A wheeled cleanroom machine is steadied and carried by a horizontal round bar on each flank. The bar's rear end is screwed to the machine; this part holds its front end. Take the centre of the bar's front end face as datum.

- The bar is 20 mm in diameter, with an M6 thread in its end.
- An upright 3 mm sheet, parallel to the bar, has its outer face 49 mm inboard of the bar's axis. Two M5 screws with nuts go through it at the bar's height, 18 and 32 mm forward of the datum.
- A cover's inner face lies 10.8 mm outboard of the axis.
- The machine weighs 49 kg and is lifted by its two bars, which puts 240 N upward on each. In steadying it, a hand loads the bar with 100 N up, down or sideways. Half of either load reaches this end.
- The same part must serve both flanks.
- 200 are needed a year.

Two faces at right angles, one across the bar's end and one along the sheet, call for a simple angle. I cut it from 3 mm stainless 304 by laser and fold it once. It needs no paint and stands wiping.

The strip is 24 mm high, 4 mm more than the bar. Its 40 mm foot takes both M5 screws, and its leg carries the M6 hole. The leg ends 9 mm beyond the bar's axis, 1.8 mm short of the cover.

Lifting the machine puts 120 N on this end and twists the foot: 120 × 47.5 / (0.307 × 24 × 3²) = 86 MPa in shear. This steel yields in shear at about 120 MPa, so the stay holds a steady lift 1.4 times over; a jerk beyond that would start to bend it. All holes lie on the strip's centreline, so turning it over gives the other flank's part.

The part in FreeCAD (millimetres):

```python
"""Handle stay."""

import math
import FreeCAD as App
import Part
from FreeCAD import Vector

LEFT = Vector(0, 1, 0)
FRONT = Vector(-1, 0, 0)
CLEAR = {3: 3.4, 4: 4.5, 5: 5.5, 6: 6.6, 8: 9}  # clearance holes to ISO 273
STOUT = 3
BEND_R = 4  # inside radius
HANDLE_Y = 190
HANDLE_D = 20
STAY_H, STAY_FOOT, STAY_HOLES = 24, 40, (-18, -32)  # the handle's front bracket
BRACKET_IN = 138


def holes(shape, points, way, d, depth):
    return shape.cut([Part.makeCylinder(d / 2, depth, p, way) for p in points])


web = BRACKET_IN + STOUT - HANDLE_Y
top = HANDLE_D / 2 - 1
z = -STAY_H / 2

# Section of the bent sheet, with both arcs about the same centre
outer_r = BEND_R + STOUT
cx, cy = -outer_r, web + outer_r
k = math.sqrt(0.5)

p1 = Vector(-STAY_FOOT, web, z)
p2 = Vector(cx, web, z)
p3 = Vector(0, cy, z)
p4 = Vector(0, top, z)
p5 = Vector(-STOUT, top, z)
p6 = Vector(-STOUT, cy, z)
p7 = Vector(cx, web + STOUT, z)
p8 = Vector(-STAY_FOOT, web + STOUT, z)
outer_mid = Vector(cx + outer_r * k, cy - outer_r * k, z)
inner_mid = Vector(cx + BEND_R * k, cy - BEND_R * k, z)

section = Part.Wire([
    Part.LineSegment(p1, p2).toShape(),
    Part.Arc(p2, outer_mid, p3).toShape(),
    Part.LineSegment(p3, p4).toShape(),
    Part.LineSegment(p4, p5).toShape(),
    Part.LineSegment(p5, p6).toShape(),
    Part.Arc(p6, inner_mid, p7).toShape(),
    Part.LineSegment(p7, p8).toShape(),
    Part.LineSegment(p8, p1).toShape(),
])

stay = Part.Face(section).extrude(Vector(0, 0, STAY_H))
stay = holes(stay, [Vector(0, 0, 0)], FRONT, CLEAR[6], STOUT)
stay = holes(stay, [Vector(x, web, 0) for x in STAY_HOLES], LEFT, CLEAR[5], STOUT)

result = stay
Part.show(result)
```
